Design the left half of a cargo drone's outer body, 100 a year, for rain and sun. Lengths run aft from the nose tip, heights from the ground. It meets its mirror image in the vertical middle plane and ends at 2,153 against a 52 mm round motor plate centred 303 high. Inside go batteries 156 wide and 105 high (263 to 473) and a cargo deck 250 wide at height 364 (542 to 1,027). A lift-off hatch spans 183 to 886 above a seam rising from 438 to 462; a rear cover spans 1,033 to 1,514 above one falling from 424 to 339. Through the side pass wing sleeves of 37 mm (774, height 336) and 18 mm (909, height 324), a 40 × 18 plug (875, height 328), and a 10 mm rod and 4 mm pin for the tailplane (2,028 and 2,068, height 308). On the middle plane, the top lets through two latch knobs with 6.5 mm stems that slide 6 mm (about 173.5 and 901), two air hoses (102) and the antenna's lead (958); the belly lets through a 12 mm push button (143) and the rudder's lead (1,792). Four M4 bolts, 56 apart across and 40 along, centred at 626, hold the landing gear to a beam inside the belly (594 to 658). Each elevator's lead comes out through the side at 1,997, height 308. Four M3 screws at 45° hold the motor plate, 7 ahead of the end. Bonded frames at 189, 540, 886, 1,030, 1,522, 1,708 and 1,913 stiffen it. Electronics need cooling air from nose to tail, and water must drain.

A body over two metres long at 100 a year suits vacuum forming: one open tool and no press. I choose ASA because it stands sunlight, with a 1.5 mm wall, since the frames do the stiffening.

The half is drawn off its tool sideways, so top and bottom lean by 1.5° toward the seam. The edge stops 0.125 short of the middle plane, which leaves a 0.25 gap between the halves for trimming error and adhesive.

The section is a rounded oval, 179 mm from the middle at its widest, just ahead of the wing, and slims to 26 at the motor plate. Hatch and cover openings are routed 0.3 below their seam planes. The sleeve holes are 38 and 19 mm, half a millimetre clear all round, because the cargo bay's walls and not the skin locate the sleeves. Four 10 mm holes under the nose let air in, four further aft let it out, and six 4 mm holes drain the belly.

The sixth of these is for the tail. Its belly rises aft, so with the other five alone the frames at 1,522, 1,708 and 1,913 would hold back water that seeps in at the elevators' leads. The sixth hole is at 1,530, just behind the first of these frames and 15 from the middle plane. The water gets there only if the other two let it by, so I ask their designer for a notch 6 wide and 3 high at the bottom of each, above the strip that laps the seam. On its way the water passes the hole for the rudder's lead at 1,792, with the rudder's servo right below, so I ask the strip's designer for a rim 5 high round that hole to keep the water out. The model still lacks the notches and the rim, so as drawn the frames at 1,708 and 1,913 still hold water back.

CAD program (CadQuery, mm):

```python
"""Fuselage left. x runs left from the middle plane, y aft, z up from the ground; the nose tip is at y = -688."""

import math
import cadquery as cq
from cadquery import Vector

GLUE = 0.1
PLY = 3
HULL = [(-688, 2.5, 329, 334, 2), (-686.5, 6, 326, 337, 2), (-682, 12, 321, 342.5, 2), (-674, 19.5, 314, 349.5, 2.05),
        (-660, 31, 306, 359, 2.1), (-600, 68, 287, 392, 2.2), (-500, 116, 265, 440, 2.2), (-350, 157, 241, 494, 2.2),
        (-200, 175, 222, 522, 2.2), (-50, 179, 209, 529, 2.2), (100, 173, 204, 522, 2.2), (250, 156, 205, 501, 2.2),
        (400, 128, 211, 470, 2.2), (550, 100, 221, 437, 2.2), (700, 76, 235, 407, 2.2), (850, 56, 248, 383, 2.2),
        (1000, 42, 259, 364, 2.2), (1150, 33, 268, 351, 2.15), (1300, 28, 274, 340, 2.1), (1465, 26, 277, 329, 2)]
HULL_WALL = 1.5
HULL_DRAFT = 1.5
HULL_SEAM = 0.125
TAIL_END, THRUST_Z = HULL[-1][0], 303
HATCH_PLANE = cq.Plane((0, -500, 438), (0, 1, 0), (1, 0, 0)).rotated((0, 0, 2))
COVER_PLANE = cq.Plane((0, 345, 424), (0, 1, 0), (1, 0, 0)).rotated((0, 0, -10))
HATCH_SPAN, COVER_SPAN, HATCH_GAP = (-40, 698), (0, 488), 0.3  # along their seam planes
INLET_YS, OUTLET_YS, VENT_X, VENT_D = (-630, -610, -590, -570), (730, 750, 770, 790), 18, 10  # ram air in under the nose, out under the electronics further aft
DRAIN_YS, DRAIN_X, DRAIN_D = (-507, -156, -101, 120, 350, 842), 15, 4  # beside the seam: at the belly's lowest point, and uphill of four frames and of the landing gear's beam
ANTENNA_Y = 270
HOSE_HOLE_Y = -586
HOSE_HOLE_D = 12
SWITCH_Y = -545
SWITCH_D = 12
LEAD_HOLE = 8
NOSE_FRAME_Y = -499
ARCH_Y = 197.5
JOINERS = {"main": (86, 336, 35), "rear": (221, 324, 16)}  # y, z, diameter
SLEEVE_WALL = 1
ROOT_PLUG = (40, 18)
ROOT_PLUG_Y = 187
ROOT_PLUG_Z = 328
BOLT_TRAVEL = 6
KNOB_X = -11
KNOB_STEM = 6.5
FIREWALL_D = 52
SKIRT = 14
TAILPLANE_Z = 308
ELEVATOR_SERVO = (66, 1294, TAILPLANE_Z)
RUDDER_SERVO = (0, 1089, 240)
TAIL_ROD, TAIL_PIN = (1340, 10), (1380, 4)  # y, diameter
WING_SERVO_LEAD = -15
BOW_Y = -62
BOW_BOLTS = (56, 40)
X, Z = Vector(1, 0, 0), Vector(0, 0, 1)


def curve(points):
    return cq.Edge.makeSpline(points, parameters=[k / (len(points) - 1) for k in range(len(points))])


def through(rows, x):
    """The row at x, on smooth curves that never overshoot the given rows."""
    steps = [b[0] - a[0] for a, b in zip(rows, rows[1:])]
    rates = [[(v - u) / h for u, v in zip(a, b)] for a, b, h in zip(rows, rows[1:], steps)]
    k = max([0] + [i for i in range(len(steps)) if rows[i][0] <= x])

    def slope(i):
        if i in (0, len(steps)):
            return rates[max(i - 1, 0)]
        return [2 * p * q / (p + q) if p * q > 0 else 0 for p, q in zip(rates[i - 1], rates[i])]

    t, h = (x - rows[k][0]) / steps[k], steps[k]
    return [(1 + 2 * t) * (1 - t) ** 2 * a + t * (1 - t) ** 2 * h * p + t * t * (3 - 2 * t) * b + t * t * (t - 1) * h * q
            for a, b, p, q in zip(rows[k], rows[k + 1], slope(k), slope(k + 1))]


def stations(rows, step):
    places = [rows[0][0]]
    for a, b in zip(rows, rows[1:]):
        count = math.ceil((b[0] - a[0]) / step)
        places += [a[0] + (b[0] - a[0]) * (k + 1) / count for k in range(count)]
    return places


def spread(a, b, count):
    return [a + (b - a) * k / (count - 1) for k in range(count)]


def flip(v):
    return Vector(-v.x, v.y, v.z)


def oval_point(y, angle, inset=0):
    """On the fuselage, at an angle up from its widest line."""
    _, *sizes, n = through(HULL, y)
    before, after = through(HULL, y - 0.1)[1:4], through(HULL, y + 0.1)[1:4]
    half, z0, z1 = (v - way * inset * min(math.hypot(1, (b - a) / 0.2), 1.5) for v, way, a, b in zip(sizes, (1, -1, 1), before, after))
    mid, lean = (z0 + z1) / 2, math.tan(math.radians(HULL_DRAFT))
    c, s = math.cos(math.radians(angle)), math.sin(math.radians(angle))
    r = (abs(c) ** n + abs(s) ** n) ** (-1 / n)
    return Vector(half * r * c, y, mid + ((z1 - mid if s > 0 else mid - z0) - lean * half * r * c) * r * s)


def oval_side(y, inset=0):
    return [oval_point(y, angle, inset) for angle in spread(-90, 90, 19)]


def hull(inset=0):
    """With an inset: the room inside, closed at the nose and open at the far end."""
    places = [y for y in stations(HULL, 55) if inset <= 0 or y >= HULL[0][0] + inset - 0.01]
    places[-1] += 2 * bool(inset)
    sides = [oval_side(y, inset) for y in places]
    return cq.Solid.makeLoft([cq.Wire.assembleEdges([curve(side), curve([flip(p) for p in side[::-1]])]) for side in sides])


def hull_at(y, z, inset=0):
    """The point of the fuselage's left side at y and z."""
    low, high = -90, 90
    for _ in range(20):
        middle = (low + high) / 2
        low, high = (middle, high) if oval_point(y, middle, inset).z < z else (low, middle)
    return oval_point(y, low, inset)


def spine(y):
    return through(HULL, y)[3]


def belly(y):
    return through(HULL, y)[2]


def on_belly(x, y):
    """A point just outside the belly, and the way inward, square to it."""
    way = Vector(0, belly(y - 0.5) - belly(y + 0.5), 1).normalized()
    return Vector(x, y, belly(y)) - way * 2, way


KNOB_MIDDLE = KNOB_X - BOLT_TRAVEL / 2
NOSE_KNOB_Y, ARCH_KNOB_Y = NOSE_FRAME_Y - PLY / 2 + KNOB_MIDDLE, ARCH_Y + PLY / 2 - KNOB_MIDDLE
KNOB_HOLE = KNOB_STEM + BOLT_TRAVEL + 1
RUDDER_LEAD_Y = RUDDER_SERVO[1] - WING_SERVO_LEAD
TAIL_LEAD_Y = ELEVATOR_SERVO[1] - WING_SERVO_LEAD
FIREWALL_WAYS = [Vector(1, 0, v).normalized() for v in (1, -1)]
FIREWALL_SCREW_CENTRE = Vector(0, TAIL_END - SKIRT / 2, THRUST_Z)
BOW_BOLT_PLACES = [(BOW_BOLTS[0] / 2, BOW_Y + j * BOW_BOLTS[1] / 2) for j in (1, -1)]


def hull_holes():
    """The drilled holes of the left half: a point outside, the way in, diameter, depth."""
    top = [(NOSE_KNOB_Y, KNOB_HOLE), (ARCH_KNOB_Y, KNOB_HOLE), (ANTENNA_Y, LEAD_HOLE), (HOSE_HOLE_Y, HOSE_HOLE_D)]
    tail = [(TAIL_ROD[0], TAIL_ROD[1] + 0.5), (TAIL_PIN[0], TAIL_PIN[1] + 0.5), (TAIL_LEAD_Y, LEAD_HOLE)]
    below = [(0, SWITCH_Y, SWITCH_D + 0.1), *((VENT_X, y, VENT_D) for y in INLET_YS + OUTLET_YS), *((DRAIN_X, y, DRAIN_D) for y in DRAIN_YS)]
    return [*((Vector(0, y, spine(y) + 5), -Z, d, 14) for y, d in top),
            (Vector(0, RUDDER_LEAD_Y, belly(RUDDER_LEAD_Y) - 2), Z, LEAD_HOLE, 8),
            *((*on_belly(x, y), d, 10) for x, y, d in below),
            *((Vector(x, y, belly(y)), Z, 4.5, 10) for x, y in BOW_BOLT_PLACES),
            *((hull_at(y, TAILPLANE_Z) + X * 2, -X, d, 7) for y, d in tail),
            *((FIREWALL_SCREW_CENTRE + way * (FIREWALL_D / 2 + 2), -way, 3.4, 7) for way in FIREWALL_WAYS)]


def hull_openings():
    """Cut in from the side: hatch, rear cover, joiner holes and root plug."""
    openings = []
    for plane, (start, end) in ((HATCH_PLANE, HATCH_SPAN), (COVER_PLANE, COVER_SPAN)):
        openings.append(
            cq.Workplane(plane)
            .moveTo(start - HATCH_GAP, -HATCH_GAP)
            .rect(end - start + 2 * HATCH_GAP, 110 + HATCH_GAP, centered=False)
            .extrude(200)
        )
    for y, z, d in JOINERS.values():
        openings.append(cq.Workplane("YZ").moveTo(y, z).circle(d / 2 + SLEEVE_WALL + 0.5).extrude(200))
    openings.append(
        cq.Workplane("YZ")
        .moveTo(ROOT_PLUG_Y, ROOT_PLUG_Z)
        .rect(ROOT_PLUG[0] + 4, ROOT_PLUG[1] + 4)
        .extrude(200)
        .edges("|X")
        .fillet(4)
    )
    return openings


def make_fuselage_left():
    left = (
        cq.Workplane("XY")
        .box(200 - HULL_SEAM, TAIL_END - GLUE + 700, 450, centered=False)
        .translate((HULL_SEAM, -700, 150))
    )
    half = cq.Workplane(obj=hull().cut(hull(HULL_WALL))).intersect(left)
    for opening in hull_openings():
        half = half.cut(opening)
    for start, way, d, length in hull_holes():
        half = half.cut(cq.Workplane(obj=cq.Solid.makeCylinder(d / 2, length, start, way)))
    return half


result = make_fuselage_left()
```
